A camera hangs under a flat bar in the robot's tower and looks up into a mirror. Your part hangs it there, and must not let it turn out of line with the mirror.

Datum: the bar's underside at its 3.4 mm hole, x right, y rear, z up, in mm. The bar is 10 wide in y and 3 thick, runs along x, and takes an M3 × 12 screw with a nut below.

The camera has an ear, 12 wide, 9 high and 7 thick, with a 3.2 hole at x = -1, z = -25.5. The ear's front face is at y = 9. The camera's body starts at x = -7.5 and its lens axis is at x = -21, y = 18. Its M3 × 12 screw goes in from the rear and is undone now and then.

The camera weighs 13 g. A ram shakes it with about 55 m/s². A flat strip, 6 wide in y and 2 thick, runs along x straight below the bar's middle, its top at z = -25; leg and screw must stay clear of it. A circuit board lies 47 below the bar. Two a year.

Strength is no issue: 13 g × 55 m/s² = 0.7 N. Keeping the lens in line is, because each end hangs on a single screw and the lens sits well to one side.

So both joints get lips. Two ribs, 1.6 mm high, take the bar between them with 0.2 mm of play over 14 mm of length, which limits the turn to about 0.8° even before the screw is tight. Two more ribs on the leg hold the camera's ear in the same way.

The part is a 3 mm tab under the bar and a leg 12 mm wide, 4 mm thick and 32 mm long. The leg's rear face is at y = 9, where the ear seats. Its lowest hole takes a heat-set M3 insert, as a thread in plain plastic would wear with use. Three more 3.2 mm holes stand above it, 5 mm apart; the ear's upper rib crosses the rear mouth of the lowest of these, so only the upper two are open.

It is printed in PETG on its side, so the layers run round the corner and down the leg.

The part in build123d (millimetres):

```python
"""Camera bracket. A tab under the tower bar, its top on z = 0, and a perforated leg."""

from build123d import *

M3_HOLE = 3.4
BAR_T = 3
BAR_W = 10
ARM_X = 21
ARM_W = 14
ARM_FRONT = -10
LIP_W, LIP_H, LIP_PLAY = 1.8, 1.6, 0.2  # pairs of lips clock the tab on the tower bar, and the camera on the leg
LEG_X, LEG_W, LEG_Y, LEG_T, LEG_H, LEG_HOLES, LEG_PITCH, LEG_HOLE_DROP = 20, 12, 5, 4, 32, 4, 5, 10.5
INSERT_D = 4  # heat-set insert M3 in the leg's lowest hole
CAMERA_EAR = (12, 7, 9)
PCB_M3_HOLE = 3.2
UP = (Align.CENTER, Align.CENTER, Align.MIN)


def lips(length, between):
    """Two ribs along x that stand on z = 0 and take that width between them."""
    with BuildPart(mode=Mode.PRIVATE) as ribs:
        with GridLocations(0, between + LIP_PLAY + LIP_W, 1, 2):
            Box(length, LIP_W, LIP_H, align=UP)
    return ribs.part


LEG_BACK = LEG_Y + LEG_T

holes = [Location((LEG_X - ARM_X, LEG_BACK, -LEG_HOLE_DROP - k * LEG_PITCH), (-90, 0, 0)) for k in range(LEG_HOLES)]
with BuildPart() as bracket:
    with Locations((0, ARM_FRONT)):
        Box(ARM_W, LEG_BACK - ARM_FRONT, BAR_T, align=(Align.CENTER, Align.MIN, Align.MAX))
    fillet(bracket.edges().filter_by(Axis.Z).group_by(Axis.Y)[0], 3)
    Hole(M3_HOLE / 2)
    add(lips(ARM_W, BAR_W))
    with Locations((LEG_X - ARM_X, LEG_Y)):
        Box(LEG_W, LEG_T, LEG_H, align=(Align.CENTER, Align.MIN, Align.MAX))
    with Locations(*holes[:-1]):
        Hole(PCB_M3_HOLE / 2, LEG_T)
    with Locations(holes[-1]):
        Hole(INSERT_D / 2, LEG_T)
        add(lips(LEG_W, CAMERA_EAR[2]))

result = bracket.part
```
